A plywood shelf for a media player spans the middle of a television cabinet, and its raw front edge needs covering and stiffening.

Datum: the shelf's upper surface and the cabinet's front plane.
- The shelf is 12 thick and its front edge lies 16 behind the front plane.
- Uprights on either side stand 455 apart; the piece must drop between them without scraping.
- The floor of the bay below is 192.5 down, and a receiver 145 high must slide in under the piece.
- Nothing may stand above the shelf, or the player would catch on it.
- The shelf carries 100 N, spread. Half of that may reach the front edge, which should sag less than 1 mm.
- Hands and equipment rub over it daily, in full view beside hardwood uprights.

Needed: 1,500 a year.

An oak strip matches the uprights and takes rubbing better than veneer tape, which would also add no stiffness. It is 454 long, half a millimetre short at each end, and cut from planed 30 x 22 section.

A rebate 12 high and 6 deep along the upper back edge takes the shelf. The front then stands 16 mm ahead of the plywood and level with its surface, while 6 mm of oak reaches under the shelf to locate it and widen the glue line.

At 30 high the lip leaves 162.5 mm for the receiver. Its section alone, with a second moment of about 42,000 mm⁴, sags 5 x 50 x 455³ / (384 x 10,000 x 42,000) = 0.15 mm under half the load. Both front edges are rounded to 2 mm for hands and equipment.

CAD program (FreeCAD, mm):

```python
"""Centre lip, with x along it and y up from its underside.

The shelf's upper surface is y = 30. The cabinet's front plane is z = 0, and the wood lies behind it.
"""

import FreeCAD as App
import Part
from FreeCAD import Vector

STOCK = 22  # depth of the lip, front to back
LIP = 30
BAY_W = 455
BOARD = 12
EASE = 2
REBATE = 6
END_PLAY = 0.5
CENTRE_LIP_L = BAY_W - 2 * END_PLAY

length = CENTRE_LIP_L

lip = Part.makeBox(length, LIP, STOCK, Vector(-length / 2, 0, -STOCK))
front_edges = [
    e
    for e in lip.Edges
    if abs(e.CenterOfMass.z) < 1e-6 and abs(e.CenterOfMass.x) < 1e-6
]
lip = lip.makeFillet(EASE, front_edges)

rebate = Part.makeBox(length, BOARD, REBATE, Vector(-length / 2, LIP - BOARD, -STOCK))

result = lip.cut(rebate).removeSplitter()
Part.show(result)
```
